A cleaning robot's electronics, battery and water valve sit on one deck that lifts out between the tracks. Design the deck; 150 a year.

Origin: machine's middle, at the height of the cross tubes' tops.
- Cross tubes, 35 mm: x ±300. The deck rests on them.
- Two rails below, between the tubes: y ±130, M5 threads at x 0, ±125, ±250.
- Hand knobs, 25 mm across, hold the rails through the cross tubes: y ±130, 17.5 mm below the tubes' tops, standing 34 mm out from the tubes.
- Box: M6 at x -23 and 237, y ±183.
- Posts: M6 at (-216, ±72).
- Carrying handles: M6 at (±283, ±100).
- Battery, 130 × 185 mm, centred on (-138, -52). Strap: M5 at x -218 and -58, y -38. Stops: M5 at x -166 and -110, y 55 and -159; the last pair is undone by hand from above.
- Valve: M4 at x -168 and -132, y 150.
- Tracks: y ±309.
- Load: 22 kg, and 200 N from a hand.
- Rain and wash water.

Everything bolts to one flat sheet, so I cut it by laser with its holes and fold only the ends. It is 4 mm 5052, which folds cleanly at an inside radius of 4 mm and stands up to water once anodised.

Alone, the sheet would sag: 22 × 9.81 + 200 = 416 N in the middle of the 600 mm between the tubes' tops bends a strip 430 mm wide by about 12 mm. The rails therefore carry the bending. Ten countersunk M5 screws tie the sheet to them and stay flush under box and battery.

The deck is 530 mm wide under the box and 430 mm at the battery. Over the cross tubes it narrows to 280 mm, enough for rails and handles. At each end, beyond the tube, a lip 230 mm wide and 30 mm high over all folds down and stiffens the free edge. It stops 2.5 mm short of the hand knob on either side.

Two 6.4 mm holes take clinch nuts for the hand-turned screws of the loose battery stop. Three long slots and some holes for cable ties complete it.

The part in CadQuery (millimetres):

```python
"""Carrier."""

import cadquery as cq

CLEAR = {3: 3.4, 4: 4.5, 5: 5.5, 6: 6.6, 8: 9, 10: 11}
SINK = 2.24  # ISO 10642: head over thread diameter
HANDLE_SPAN = 200
CARRIER_T, CARRIER_X, CARRIER_Y, WING_X, WING_Y, TONGUE_X, TONGUE_Y = 4, (-215, 258), 215, -15, 265, 336, 140
LIP_X, LIP_Y, LIP_H = 346, 115, 30
CARRIER_BEND_R = 4
CARRIER_SLOTS = ((100, 230, 140, 30), (100, -230, 140, 30), (-105, -181, 90, 22))  # x, y, length, width
HOSE_TIES, LEAD_TIES = [(15, 252), (225, 252)], [(-105, -202), (-185, -202)]
RAIL_Y = 130
RAIL_SCREW_XS = range(-250, 251, 125)
CARRY_X = 283
BOX_X = 107
BOX_L = 284
BOX_W = 390
CORNER_INSET = 12
POST_X = -216
POST_Y = 72
BATTERY_AT = (-138, -52)
BATTERY_SIZE = (130, 185, 148)
STRAP_FOOT = 22
STRAP_Y = -38
STRAP_PLAY = 1
STOP_L = 80
STOP_LEG = 22
CLINCH_D = 6.4
VALVE_AT = (-150, 150)
VALVE_PITCH = 36


def quartet(x, y, centre=(0, 0)):
    return [(centre[0] + a * x, centre[1] + b * y) for a in (-1, 1) for b in (-1, 1)]


BOX_CORNERS = quartet(BOX_L / 2 - CORNER_INSET, BOX_W / 2 - CORNER_INSET, (BOX_X, 0))
RAIL_SCREWS = [(x, way * RAIL_Y) for x in RAIL_SCREW_XS for way in (-1, 1)]
STRAP_HOLE_X = BATTERY_SIZE[0] / 2 + STRAP_PLAY + STRAP_FOOT - 8
STRAP_SCREWS = [(BATTERY_AT[0] + way * STRAP_HOLE_X, STRAP_Y) for way in (-1, 1)]
STOP_HOLE_X = STOP_L / 2 - 12
STOP_HOLE_Y = BATTERY_SIZE[1] / 2 + STRAP_PLAY / 2 + STOP_LEG - 8
STOP_SCREWS, THUMB_SCREWS = [
    [(BATTERY_AT[0] + way * STOP_HOLE_X, BATTERY_AT[1] + end * STOP_HOLE_Y) for way in (-1, 1)] for end in (1, -1)
]
VALVE_SCREWS = [(VALVE_AT[0] + way * VALVE_PITCH / 2, VALVE_AT[1]) for way in (-1, 1)]
POSTS = [(POST_X, way * POST_Y) for way in (-1, 1)]


def make_deck():
    """The flat deck, with its outline rounded."""
    deck = cq.Workplane("XY").box(2 * TONGUE_X, 2 * TONGUE_Y, CARRIER_T, centered=(True, True, False))
    for start, half in ((CARRIER_X[0], CARRIER_Y), (WING_X, WING_Y)):
        deck = deck.union(
            cq.Workplane("XY", origin=(start, 0, 0))
            .box(CARRIER_X[1] - start, 2 * half, CARRIER_T, centered=(False, True, False))
        )
    return deck.edges("|Z").filter(lambda e: abs(e.Center().x) < TONGUE_X - 1).fillet(15)


def make_lip():
    """The folded lip at the +x end."""
    inner_x = LIP_X - CARRIER_T
    bend_x, bend_z = inner_x - CARRIER_BEND_R, -CARRIER_BEND_R
    return (
        cq.Workplane("XZ")
        .moveTo(TONGUE_X, CARRIER_T)
        .lineTo(bend_x, CARRIER_T)
        .tangentArcPoint((LIP_X, bend_z), relative=False)
        .lineTo(LIP_X, CARRIER_T - LIP_H)
        .lineTo(inner_x, CARRIER_T - LIP_H)
        .lineTo(inner_x, bend_z)
        .tangentArcPoint((bend_x, 0), relative=False)
        .lineTo(TONGUE_X, 0)
        .close()
        .extrude(LIP_Y, both=True)
    )


def make_carrier():
    lip = make_lip()
    carrier = make_deck().union(lip).union(lip.mirror("YZ"))
    carrier = carrier.faces(">Z").workplane(origin=(0, 0, CARRIER_T))
    for x, y, length, width in CARRIER_SLOTS:
        carrier = carrier.pushPoints([(x, y)]).slot2D(length, width).cutThruAll()
    return (
        carrier
        .pushPoints(POSTS + quartet(CARRY_X, HANDLE_SPAN / 2) + BOX_CORNERS + HOSE_TIES + LEAD_TIES)
        .hole(CLEAR[6])
        .pushPoints(STRAP_SCREWS + STOP_SCREWS)
        .hole(CLEAR[5])
        .pushPoints(VALVE_SCREWS)
        .hole(CLEAR[4])
        .pushPoints(THUMB_SCREWS)
        .hole(CLINCH_D)
        .pushPoints(RAIL_SCREWS)
        .cskHole(CLEAR[5], SINK * 5, 90)
    )


result = make_carrier()
```
